We need the runner on which a 394 kg underwater vehicle stands, one on each side. Measure in the plane of the side frame: x runs aft, h up from the centre of the lower side rail.

- The ground is at h = -140.
- Four 30 mm posts come down from the rail at x = -540, -155, 230 and 615.
- The front end joins a 40 mm fore-and-aft tube at (-845, 0).
- The rear end joins the rail's riser, also a 40 mm tube, at (786, 265). The riser leans aft by 23 in 472.
- Stern thrusters reach x = 845, and the runner must guard them from behind.

The vehicle may be set down at twice its weight, shared by two runners; assume the blow falls between two posts. It works in sea water, and must not trap any. Twelve a year.

Twice 394 kg over two runners is 3.9 kN each. Midway in a 385 mm bay, held at both posts, that gives 3,900 x 385 / 8 = 188 N m. A 45 x 3 tube in 6061 carries it at 48 MPa, against about 110 at yield beside a weld.

One tube does the whole job: up to the bow, flat along the ground, and round the stern. Its tail reaches x = 950, about 105 mm behind the thrusters, so a wall meets the tube before it meets them. All three bends have a radius of 100 mm and need one die. The tube is bent soft and then aged.

The flat run's centre lies 118 mm below the rail, which puts the underside on the ground line. Both ends are notched to 40 mm, so that they sit on their neighbours for welding. Cross holes of 5 mm in the bow straight, the flat run and the upper tail let water in and out. The bow straight drains into the flat run, but without a hole of its own its closed top would keep about 0.1 l of air under water. Its hole goes sideways through both walls at (-828, -29), as high as the weld allows, and leaves about 0.01 l.

The part in FreeCAD (millimetres):

```python
"""Skid. Its origin is the front joint, the brief's (-845, 0), and x runs down the first straight; seat() gives its place in the side frame."""

import FreeCAD as App
import Part
from FreeCAD import Vector
from math import atan2, cos, degrees, hypot, radians, tan

RAIL_TUBE_D = 40
SKID_TUBE_D, SKID_TUBE_WALL = 45, 3
RAIL_Y, RAIL_Z, RING_Y, RING_Z = 405, 140, 455, 785
LEAN = degrees(atan2(RING_Y - RAIL_Y, RING_Z - RAIL_Z))  # the side frames lean outward
RING_H = hypot(RING_Y - RAIL_Y, RING_Z - RAIL_Z)  # heights in a side frame count from the rail
SKID_H = (SKID_TUBE_D / 2 - RAIL_Z) / cos(radians(LEAN))
SKID_BEND_R = 100
ALONG = Vector(1, 0, 0)
SQUARE = Vector(0, 0, 1)


def way(a, b):
    return (Vector(*b[:2]) - Vector(*a[:2])).normalize()


def between(a, b, share):
    return tuple(p + (q - p) * share for p, q in zip(a, b))


KNEE, STERN_TOP = (782, 175), (805, RING_H)
SKID_TOP = between(KNEE, STERN_TOP, 0.19)
SKID_PATH = [(-845, 0), (-775, SKID_H, SKID_BEND_R), (835, SKID_H, SKID_BEND_R), (952, 36, SKID_BEND_R), SKID_TOP]
SKID_NOTCHES = [(SKID_PATH[0], ALONG, RAIL_TUBE_D), (SKID_TOP, way(KNEE, STERN_TOP), RAIL_TUBE_D)]
SKID_BACK = (8, 14)


def seat():
    """Where the skid lies in its jig."""
    return App.Placement(Vector(*SKID_PATH[0]), App.Rotation(ALONG, way(*SKID_PATH[:2])))


def centre_line():
    """The skid's straights (two points) and bends (three points), in its own coordinates."""
    own = seat().inverse()
    points = [own.multVec(Vector(*p[:2])) for p in SKID_PATH]
    here, runs = Vector(SKID_BACK[0], 0, 0), []
    for before, corner, after, (_, _, radius) in zip(points, points[1:], points[2:], SKID_PATH[1:]):
        come, go = (corner - before).normalize(), (after - corner).normalize()
        half = come.getAngle(go) / 2
        start, end = corner - come * (radius * tan(half)), corner + go * (radius * tan(half))
        if (start - here).Length > 0.01:
            runs.append((here, start))
        runs.append((start, corner + (go - come).normalize() * (radius * (1 / cos(half) - 1)), end))
        here = end
    return runs + [(here, points[-1] - (points[-1] - points[-2]).normalize() * SKID_BACK[1])]


NOTCH_L, VENT_D, VENT_MARGIN = 150, 5, 9


def notches():
    """The skid's notches (centre, direction, diameter), in its own coordinates."""
    own = seat().inverse()
    return [(own.multVec(Vector(*at)), own.Rotation.multVec(direction), d) for at, direction, d in SKID_NOTCHES]


def vents():
    """To flood and drain the tube, each straight has a cross hole at both ends, upright where it lies level, clear of welds and bends. A short straight has only one, or none; the first always has one, as its welded top would hold air."""
    runs, found = centre_line(), []

    def margin(end, along):
        if end not in (runs[0][0], runs[-1][-1]):
            return SKID_TUBE_D + VENT_D
        beside = [(d / 2 + VENT_MARGIN) / along.cross(direction).Length - (end - at).Length for at, direction, d in notches() if (end - at).Length < d / 2]
        return round(max(beside, default=VENT_MARGIN))

    for start, end in (run for run in runs if len(run) == 2):
        along = (end - start).normalize()
        level = abs(seat().Rotation.multVec(along).y) < 0.01
        direction = SQUARE.cross(along) if level else SQUARE
        first, last = margin(start, along), (end - start).Length - margin(end, along)
        if last - first > 2 * VENT_D:
            spots = [first, last]
        elif first <= last or start == runs[0][0]:
            spots = [first]
        else:
            spots = []
        found += [(start + along * spot, direction, VENT_D) for spot in spots]
    return found


edges = []
for run in centre_line():
    curve = Part.LineSegment(*run) if len(run) == 2 else Part.Arc(*run)
    edges.append(curve.toShape())
path = Part.Wire(edges)


def rod(radius):
    """A solid round bar along the path."""
    start = Vector(SKID_BACK[0], 0, 0)
    circle = Part.makeCircle(radius, start, ALONG)
    circle.rotate(start, ALONG, 20)
    return path.makePipeShell([Part.Wire([circle])], True, False)


tube = rod(SKID_TUBE_D / 2).cut(rod(SKID_TUBE_D / 2 - SKID_TUBE_WALL))
for at, direction, d in notches() + vents():
    tube = tube.cut(Part.makeCylinder(d / 2, NOTCH_L, at - direction * (NOTCH_L / 2), direction))

result = tube
Part.show(result)
```
